In a walking robot's torso, a crosshead slides up and down on this part and keeps the torso midway between the legs. Measured up from the lower frame bar's top face, the upper bar's underside is at 129 mm; the lower bar has a 10 mm bore 6 mm deep, and the upper one a 10 mm bore 8 mm deep. The crosshead has a 10 mm bronze bush, whose lower end travels from 53.4 to 98.4 mm, and a stop ring with a 10 mm bore, 6.5 mm high and topped by a 4 mm bumper, must be held so that it ends the downward travel. Expect 40 N sideways when the robot is laid flat, and blows on the ring; it runs indoors, unsealed, and one is needed a year.

The stop ring settles the shape. Its underside must lie at 53.4 − 4 − 6.5 = 42.9 mm, so I make the rod 13 mm thick up to there and let the ring stand on the shoulder. A blow then goes straight down into the lower bar and doesn't depend on a clamp screw.

Above the shoulder and at the lower end the rod is 9.95 mm, which slides in the bush and enters both bores. It is 142 mm long, so each end stops 0.5 mm short of its bore's floor and the bars seat on their own faces.

With 40 N at mid-span, a plain 9.95 mm rod bends by about 0.02 mm, less than the bush's play. Stainless 303 turns cleanly and needs no plating that could wear under the bush. The rod is turned on a centre, to keep the running length straight, and its ends are chamfered for assembly.

The model, in FreeCAD:

```python
"""Guide rod, with its lower end at z = 0, which lies 5.5 mm below the lower bar's top face.

The stop ring stands on its shoulder; a second ring, which ends the upward travel, lies against the upper bar.
TORSO_FOOT, TORSO_TOP and HIP_STOPS are heights from the hip axis, 16 mm above the lower bar's top face.
"""

import FreeCAD as App
import Part
from FreeCAD import Vector
from math import cos, radians, sin, sqrt

HIP_SWING = 30
RUN = 0.05
LEAD_IN = 0.4
TORSO_FOOT = -16
TORSO_TOP = 128
TOP_BAR_H = 15
GUIDE_D, GUIDE_SHOULDER, GUIDE_SEAT = 10, 13, (6, 8)
SLIDER_H = 20
COLLAR_H = 6.5
BUMPER_T = 4
BYPASS_R = 45
LINK = 80


def polar(radius, angle):
    return radius * cos(radians(angle)), radius * sin(radians(angle))


def crosshead_height(swing):
    across, up = polar(BYPASS_R, swing)
    return up + sqrt(LINK**2 - across**2)


HIP_STOPS = (crosshead_height(-HIP_SWING) - SLIDER_H / 2, crosshead_height(HIP_SWING) + SLIDER_H / 2)


def turned(steps, lead=LEAD_IN):
    """Revolves (diameter, length) steps up from z = 0, with a chamfer on both ends."""
    corners, z = [], 0
    for d, length in steps:
        corners += [(d / 2, z), (d / 2, z + length)]
        z += length
    first, last = steps[0][0] / 2, steps[-1][0] / 2
    corners = [(first - lead, 0), (first, lead), *corners[1:-1], (last, z - lead), (last - lead, z)]
    corners += [(0, z), (0, 0)]
    points = [Vector(x, 0, h) for x, h in corners]
    profile = Part.Face(Part.makePolygon(points + points[:1]))
    return profile.revolve(Vector(0, 0, 0), Vector(0, 0, 1), 360)


shoulder = HIP_STOPS[0] - BUMPER_T - COLLAR_H
rod = turned([
    (GUIDE_D - RUN, GUIDE_SEAT[0] - 0.5),
    (GUIDE_SHOULDER, shoulder - TORSO_FOOT),
    (GUIDE_D - RUN, TORSO_TOP - TOP_BAR_H + GUIDE_SEAT[1] - 0.5 - shoulder),
])

result = rod
Part.show(result)
```
